A mobile welding table stands on four swivel castors. This plate joins them to the sheet-metal fan cabinet above. Positions are x to the right and y to the rear, in mm from the plate's middle.

- Castors: 60 mm square plates under (±340, ±326), with M6 holes on a 44 mm square. Their wheels trail 29 mm from the swivel axis.
- Side walls stand on top with outer faces at x = ±332, from y = −278 to 316. The back wall joins their rear ends.
- Gussets run forward from the side walls to y = −311. Each has a tab of 5 × 14 mm at (±326.5, −285).
- A sheet floor of 564 × 504 mm lies on top, its middle at (0, 15).
- Two fan supports have 6 × 2 mm pegs at (−210, −269) and (180, −269).
- The front cover takes M5 screws at x = 0 and ±260, y = −296.
- One castor may carry 2.2 kN, and wheels knock against door sills.
- Keep it light: the machine is moved by hand.
- 400 a year, for dry workshops.

The plate has to bring 2.2 kN from a castor that stands outside the walls into those walls. It is laser cut from 6 mm S355 and powder coated after welding.

Four ears of 75 × 77 mm hold the castor plates and reach 41 mm past the side walls. They run into the body with 30 mm radii, which ease the stress at their roots. The front castors' axes lie 15 mm ahead of the gussets, and a wheel that trails forward stands 29 mm further out: at most 2.2 kN × 44 mm = 97 N m. Over the ear's width alone that is 97,000 / (75 × 6² / 6) = 216 MPa of the steel's 355, which leaves a margin for knocks at sills.

The middle carries only the sheet floor, so a window of 540 × 480 mm takes out 12 kg. The sheet floor laps its edge by 12 mm. Slots of 5.2 × 14.2 mm place the gussets, and 6.5 mm holes the fan supports' pegs. Castor screws pass 6.6 mm holes, and the cover's screws 5.5 mm holes.

CAD program (FreeCAD, mm):

```python
"""Base plate."""

import FreeCAD as App
import Part
from FreeCAD import Vector
from math import hypot

DECK = 2
SEAM = 0.2  # play of tabs and pegs in their slots and holes
CLEAR = {4: 4.5, 5: 5.5, 6: 6.6, 8: 9, 10: 11}
PEG_W = 6
CASTOR_X = 340
CASTOR_Y = 326
CASTOR_BOLTS = 44
BASE_T, EAR_X, EAR_Y, EAR_R, EAR_BLEND = 6, (298, 373), (281, 358), 3, 30
BASE_WINDOW = (540, 480)
BASE_WINDOW_Y = 15
BASE_WINDOW_R = 40
GUSSET_X = 326.5
GUSSET_T = 5
GUSSET_TAB = (14, 3)
HALF_W = 332
FRONT_Y = -278
BACK_Y = 316
COVER_SCREWS = [(x, -296) for x in (-260, 0, 260)]
FAN_RAIL_X = (-210, 180)
RAIL_LEG_Y = -270


def square_of(side):
    return [(a * side / 2, b * side / 2) for a in (-1, 1) for b in (-1, 1)]


def plate(width, depth, x, y):
    """A block as thick as the base, centred on x, y."""
    return Part.makeBox(width, depth, BASE_T, Vector(x - width / 2, y - depth / 2, 0))


def upright_edges(shape):
    return [e for e in shape.Edges if abs(e.CenterOfMass.z - BASE_T / 2) < 0.01]


def drill(points, d):
    """Holes through the sheet at these points."""
    return [Part.makeCylinder(d / 2, BASE_T + 2, Vector(x, y, -1)) for x, y in points]


def peg_hole(t):
    return round(hypot(PEG_W, t) + SEAM, 1)


CASTORS = [(-CASTOR_X, -CASTOR_Y), (CASTOR_X, -CASTOR_Y), (-CASTOR_X, CASTOR_Y), (CASTOR_X, CASTOR_Y)]
CASTOR_SCREWS = [(x + a, y + b) for x, y in CASTORS for a, b in square_of(CASTOR_BOLTS)]

(x0, x1), (y0, y1) = EAR_X, EAR_Y
ears = [plate(x1 - x0, y1 - y0, a * (x0 + x1) / 2, b * (y0 + y1) / 2) for a in (-1, 1) for b in (-1, 1)]
part = plate(2 * HALF_W, 2 * BACK_Y, 0, 0).multiFuse(ears).removeSplitter()

blends = [e for e in upright_edges(part) if abs(e.CenterOfMass.x) < x1 - 1 and abs(e.CenterOfMass.y) < y1 - 1]
part = part.makeFillet(EAR_BLEND, blends)
corners = [e for e in upright_edges(part) if abs(e.CenterOfMass.x) > x1 - 1 or abs(e.CenterOfMass.y) > y1 - 1]
part = part.makeFillet(EAR_R, corners)

window = plate(*BASE_WINDOW, 0, BASE_WINDOW_Y)
window = window.makeFillet(BASE_WINDOW_R, upright_edges(window))
# slots for the gussets' tabs
slots = [
    plate(GUSSET_T + SEAM, GUSSET_TAB[0] + SEAM, x, FRONT_Y - GUSSET_TAB[0] / 2)
    for x in (-GUSSET_X, GUSSET_X)
]

holes = drill(CASTOR_SCREWS, CLEAR[6])
holes += drill(COVER_SCREWS, CLEAR[5])
holes += drill([(x, RAIL_LEG_Y + DECK / 2) for x in FAN_RAIL_X], peg_hole(DECK))

result = part.cut([window] + slots + holes)
Part.show(result)
```
